- Needed: 5,000,000 a year, for a throwaway cell culture dish. It covers the dish loosely, lets gas through and keeps falling dust out.
- Dish below, heights from the bench: rim at 10 mm, 36.6 mm outside, with a flat top 0.2 mm wide at radius 17.8 to 18.0 mm. The wall widens to 36.8 mm at 4.7 mm, where a toothed flange begins, 39.6 mm across its roots. The lid must not touch the flange or stand out past those roots when centred.
- Dish above: its foot, 36.2 mm outside and 1 mm high, stands on this lid and mustn't slide off. The foot's full-height notches need air.
- Load: ten filled dishes, 0.63 N.
- Class sizes: 1 to 3 mm wider inside than the rim, 5 mm or more deep, 6 to 10.5 mm high.
- Lifted by fingertips with under 0.05 N, at any rotation.
- Microscope light passes down through it. Irradiated.

Nothing may latch, so weight alone holds this lid: about 1.5 g of clear medical polystyrene, injection moulded.

Six lugs, 0.3 mm high, land on the rim and keep a gas gap there. They reach far enough inwards to stay on the rim's flat when the lid shifts. The bore is 37.6 mm at the top, 0.5 mm clear a side, and opens towards the mouth. The skirt ends 0.6 mm above the flange, and its lip is 39.4 mm across, inside the tooth roots.

On top, a ring 0.8 mm high and 36.9 mm in bore holds the next foot. It is lower than the foot's notches, so air still enters, and its sloped inner edge guides the foot in.

The gate sits in a sunk seat in that ring, clear of the light path. Below it, the skirt has no pad to help it fill: a V-shaped one 0.1 mm thick would leave 0.9 mm on the diameter there, just short of the class. Without it the bore is 1 mm wider than the rim all round, and a skirt 0.6 to 0.7 mm thick and 5 mm deep fills all the same.

The model, in build123d:

```python
"""Lid, mouth down at z = 0, which is 5.3 mm above the bench when the lid is on the dish."""

from math import radians, tan
from build123d import *

EDGE_R = 0.2
DRAFT = 1
SLANT = 15  # flanks of lugs
SEAT_W, SEAT_DEPTH, SEAT_SLOPE = 2.4, 0.3, 45  # the gate lies in a sunk seat, which keeps its scar off gloves and bench
RIM_D = 36.6
WALL_DRAFT = 2  # upright flank of the stacking ring
FOOT_D = 36.2
CEILING, PANEL_T = 5, 0.8
LID_TOP_D = 39
LIP_D, LIP_H = 39.4, 0.8  # inside the roots of the dish's teeth, so that a pinch at its flange never takes the lid alone
LID_BORE, MOUTH_D = RIM_D + 1, RIM_D + 1.4
STEP_Z, STEP = 2.5, 0.1  # the bore widens below this step
LEAD_W, LEAD_H = 0.2, 0.5  # lead-in at the mouth
LAND_R = MOUTH_D / 2 + LEAD_W  # inner edge of the lip's flat underside
STACK_BORE, STACK_H = FOOT_D + 0.7, 0.8  # stacking ring, for the foot of the next dish
STACK_FLANK, STACK_LEAD = 0.4, 0.5  # height of its upright flank
LID_H = CEILING + PANEL_T + STACK_H
LUGS, LUG_L, LUG_W = 6, 1.7, 1
VENT = 0.3  # height of the lugs, and so the gap over the rim


def run(height, angle):
    """How far a face at this angle to the axis moves out over this height."""
    return height * tan(radians(angle))


def corners(sketch, *points):
    return [sketch.vertices().sort_by_distance((*p, 0))[0] for p in points]


panel_top = CEILING + PANEL_T
flank_top = (STACK_BORE / 2 + run(STACK_FLANK, WALL_DRAFT), panel_top + STACK_FLANK)
top_out, top_in = (LID_TOP_D / 2, LID_H), (flank_top[0] + STACK_LEAD, LID_H)
over_lip = (LID_TOP_D / 2 + run(LID_H - LIP_H - EDGE_R, DRAFT), LIP_H + EDGE_R)
step_r = LID_BORE / 2 + run(CEILING - STEP_Z, DRAFT)
ceiling_corner, ring_root = (LID_BORE / 2, CEILING), (STACK_BORE / 2, panel_top)
with BuildPart() as lid:
    # Panel, skirt, lip and stacking ring
    with BuildSketch(Plane.XZ) as section:
        Polygon((0, CEILING), ceiling_corner, (step_r, STEP_Z), (step_r + STEP, STEP_Z - STEP), (MOUTH_D / 2, LEAD_H),
                (LAND_R, 0), (LIP_D / 2, 0), (LIP_D / 2 - run(LIP_H, DRAFT), LIP_H), over_lip,
                top_out, top_in, flank_top, ring_root, (0, panel_top), align=None)
        fillet(corners(section, ceiling_corner, top_out, top_in), EDGE_R)
        fillet(corners(section, ring_root), EDGE_R / 2)
    revolve(axis=Axis.Z)
    # Vent lugs, run into the skirt
    with BuildSketch(Plane.XY.offset(CEILING)), PolarLocations(LID_BORE / 2 - LUG_L, LUGS):
        Rectangle(LUG_L + EDGE_R, LUG_W, align=(Align.MIN, Align.CENTER))
    extrude(amount=-VENT, taper=SLANT)
    # Gate, midway between two lugs: its seat in the stacking ring
    with BuildSketch(Plane.XZ), Locations((0, LID_H)):
        Trapezoid(SEAT_W, SEAT_DEPTH, SEAT_SLOPE, rotation=180, align=(Align.CENTER, Align.MIN))
    extrude(amount=LIP_D / 2, mode=Mode.SUBTRACT)

result = lid.part
```
